Fingers must be kept out of the chain drive on the side of the infeed belt. Forty guards a year.

Datum: the lower shaft's axis, at the outer face of the frame's side plate, which is 5 mm steel. The upper shaft is 178 mm above. An 08B chain runs round two equal sprockets; its outer edge is 34.5 mm from each axis, and its middle is 43 mm out from the plate. Both shafts end 67 mm out. A bearing housing at the upper shaft reaches 49 mm to each side. The belts' top is 225 mm above the datum, and crates hang over the side there, so the guard must stay below them. It has to come off quickly for chain service. The hall is damp and dusty.

A shallow box of folded sheet covers the chain on its front and all four edges. I use 1.5 mm S235, cut flat, with four flanges folded up and the corners left open, so there is no welding. It is then painted.

The box is 75 mm deep, which leaves 6.5 mm inside to the shaft ends. In height it runs from −40 to +218 mm: 4 mm clear of the chain at top and bottom, and 7 mm under the crates. Its width of 130 mm clears the bearing housing by 14 mm on each side.

Two 5.5 mm holes in the front take long M5 screws into the side plate, so two screws free the whole guard. They sit 50 mm to either side of the shafts' line and 130 mm up. There they pass outside the chain's two runs and inside the flanges. Each runs through a loose spacer tube, 10 mm across and 73.5 mm long, between the front and the plate; without it the screw would dish the thin front.

The model, in build123d:

```python
"""Infeed guard.

z = 0 is the outside of its front, 75 out from the side plate, and +z points to the plate.
x runs along the belt and y upward, from midway between the shafts, 89 above the lower one.
The heights among the constants are measured from the floor.
"""

from collections import namedtuple
from functools import cache
from build123d import *

Z = Vector(0, 0, 1)
SIDES = (-1, 1)


def about(size, middle=0):
    return middle - size / 2, middle + size / 2


def pair(u, v, du, dv=0):
    """Two places about (u, v), du and dv apart."""
    return [(u + s * du / 2, v + s * dv / 2) for s in SIDES]


CLEAR = {3: 3.4, 4: 4.5, 5: 5.5, 6: 6.6, 8: 9, 10: 11, 12: 13.5}  # clearance holes, ISO 273
BEND = 1.5  # inside radius of every fold, in thicknesses
Roller = namedtuple("Roller", "d length axle screw")  # bought rollers with tapped axles
TAIL = Roller(90, 190, 17, 10)
ROLLER_D = 40
ROLLER_Z = 880
BELT_T = 2
BELT_TOP = ROLLER_Z + ROLLER_D / 2 + 5  # of the infeed's belts, above the floor
COVER_T = 1.5
INFEED_Z = BELT_TOP - BELT_T - TAIL.d / 2
INFEED_DRIVE_Z = 680
GUARD_SCREWS = pair(0, 810, 100)
GUARD_DEPTH, GUARD_Z = 75, (INFEED_DRIVE_Z + INFEED_Z) / 2
GUARD = (130, INFEED_Z - INFEED_DRIVE_Z + 80)  # its top lies 7 under the belts'
PLANES = {"X": (Plane.YZ, 1), "Y": (Plane.XZ, -1), "Z": (Plane.XY, 1)}  # sketches lie in (y, z), (x, z) and (x, y)
CUT = Mode.SUBTRACT


def prism(sketch, axis, start, end, mode=Mode.ADD):
    """Extrudes a sketch along an axis."""
    plane, sign = PLANES[axis]
    extrude(plane.offset(sign * min(start, end)) * sketch, amount=abs(end - start), dir=plane.z_dir * sign, mode=mode)


def spot(axis, place, along):
    u, v = place
    return {"X": (along, u, v), "Y": (u, along, v), "Z": (u, v, along)}[axis]


def boss(axis, places, d, start, end, mode=Mode.ADD):
    with Locations(*[spot(axis, place, (start + end) / 2) for place in places]):
        Cylinder(d / 2, abs(end - start), rotation={"X": (0, 90, 0), "Y": (90, 0, 0), "Z": (0, 0, 0)}[axis], mode=mode)


def holes(axis, places, d, start, end):
    boss(axis, places, d, start, end, CUT)


def outline(*corners):
    """A polygon; a third number rounds that corner."""
    with BuildSketch(mode=Mode.PRIVATE) as sketch:
        Polygon(*[corner[:2] for corner in corners], align=None)
        for radius in sorted({corner[2] for corner in corners if len(corner) > 2}):
            fillet([sketch.vertices().sort_by_distance((*corner[:2], 0))[0] for corner in corners if corner[2:] == (radius,)], radius)
    return sketch.sketch


def folded(t, *path):
    """The section of a folded sheet, t thick on the right of the path."""
    points = [Vector(*p) for p in path]
    rights = [(b - a).normalized().cross(Z) for a, b in zip(points, points[1:])]
    near, far = [path[0]], [tuple(points[0] + rights[0] * t)[:2]]
    for p, before, after in zip(points[1:], rights, rights[1:]):
        outer = before.cross(after).Z < 0
        q = p + (before + after) * (t / (1 + before.dot(after)))
        near.append((p.X, p.Y, (BEND + outer) * t))
        far.append((q.X, q.Y, (BEND + (not outer)) * t))
    return outline(*near, path[-1], tuple(points[-1] + rights[-1] * t)[:2], *far[::-1])


def channel(t, width, low, top, middle=0):
    """A folded U whose web lies at top, with both legs ending at low."""
    a, b = about(width, middle)[:: 1 if top > low else -1]
    return folded(t, (a, low), (a, top), (b, top), (b, low))


def tray(length, width, depth, t):
    """A sheet on z = 0 with four flanges folded up; the corners stay open."""
    corner = 2 * (BEND + 1) * t + 1
    prism(channel(t, width, depth, 0), "X", *about(length - corner))
    prism(channel(t, length, depth, 0), "Y", *about(width - corner))


@cache
def make_infeed_guard():
    with BuildPart() as part:
        tray(*GUARD, GUARD_DEPTH, COVER_T)
        holes("Z", [(y, z - GUARD_Z) for y, z in GUARD_SCREWS], CLEAR[5], 0, COVER_T)
    return part.part


result = make_infeed_guard()
```
